This sliding bolt holds a 9.6 kg battery down in a drone's basket. It must give way by itself when the pack drops in, and let go when pulled by hand. Distances run outward along its axis from the outer face of the basket wall.

- The wall is 3 mm thick, with a 15.5 mm hole.
- The basket is 264 mm wide inside. Packs are 254 to 263 mm wide and may lie against the far side.
- A housing outside has a chamber 18.8 mm across with two flats 16.5 apart. Its end wall begins at 20.5 and has a 6.3 mm hole.
- A spring, 14 mm outside and of 0.8 mm wire, pushes from that end wall.
- A knob with an M3 x 6 thread goes on the outer end, beyond the housing at 23.
- Load: up to 94 N upward from the pack.
- Dirt and spray; used many times a day. 1,000 a year.

The narrowest pack, pushed to the far side, leaves a 10 mm gap. The nose therefore reaches 12 mm past the wall's inner face and still holds that pack by 2 mm.

The bolt is turned from 6061 bar and black anodised against wear. Its nose is 15 mm across. A ramp at 40 degrees to the pack's path is milled on the upper side, so a pack coming down pushes the bolt aside. The underside stays parallel to the axis, so a pack pushing up can't move it.

An 18 mm flange stops it against the wall. Two flats on the flange, 16 mm apart, run in the housing and keep the ramp upward. They would also take the bolt half a turn round, and a pack pushing up would then open it, so whoever fits it checks that the ramp is on top before screwing the housing on. Behind it an 11.6 mm shoulder centres the spring and meets the housing's end after 12.5 mm of travel. By then the nose has cleared the inside of the basket by 0.5 mm. A 6 mm stem passes through the end wall to 25 mm, with an M3 thread for the knob.

The model, in CadQuery:

```python
"""Latch plunger. The battery pushes the ramp aside as it drops in; the square underside keeps it down until the knob is pulled.

Here z runs outward from the wall's outer face and y is up, so DOWN points into the basket.
"""

import cadquery as cq

LEAD_IN = 0.5
SMALL_THREAD = 7
SHELL_T = 3
LATCH_ROOM = (18.6, 20.5)
PLUNGER_D, PLUNGER_FLANGE, PLUNGER_FLATS, PLUNGER_GUIDE, PLUNGER_STEM, PLUNGER_END = 15, (18, 2), 16, 11.6, 6, 25
LATCH_REACH, LATCH_TRAVEL, LATCH_RAMP = 12, 12.5, 40  # holds packs 254 to 263 wide
DOWN = (0, 0, -1)

PLUNGER = [(PLUNGER_D / 2, -SHELL_T - LATCH_REACH), (PLUNGER_D / 2, 0), (PLUNGER_FLANGE[0] / 2, 0),
           (PLUNGER_FLANGE[0] / 2, PLUNGER_FLANGE[1]), (PLUNGER_GUIDE / 2, PLUNGER_FLANGE[1]), (PLUNGER_GUIDE / 2, LATCH_ROOM[1] - LATCH_TRAVEL),
           (PLUNGER_STEM / 2, LATCH_ROOM[1] - LATCH_TRAVEL), (PLUNGER_STEM / 2, PLUNGER_END - LEAD_IN), (PLUNGER_STEM / 2 - LEAD_IN, PLUNGER_END)]
RAMP = cq.Plane((0, PLUNGER_D / 2, -SHELL_T), (1, 0, 0), DOWN).rotated((LATCH_RAMP, 0, 0))

plunger = (
    cq.Workplane("XZ")
    .polyline([(0, PLUNGER[0][1]), *PLUNGER, (0, PLUNGER[-1][1])])
    .close()
    .revolve(360, (0, 0, 0), (0, 1, 0))
    .cut(cq.Workplane(RAMP).rect(2 * PLUNGER_D, 4 * PLUNGER_D).extrude(PLUNGER_D))
    .intersect(cq.Workplane("XY").box(PLUNGER_FLATS, 2 * PLUNGER_D, 2 * PLUNGER_END))  # the flats keep the ramp upward
    .faces(">Z")
    .workplane(origin=(0, 0, PLUNGER_END))
    .hole(3, SMALL_THREAD)
)

result = plunger
```
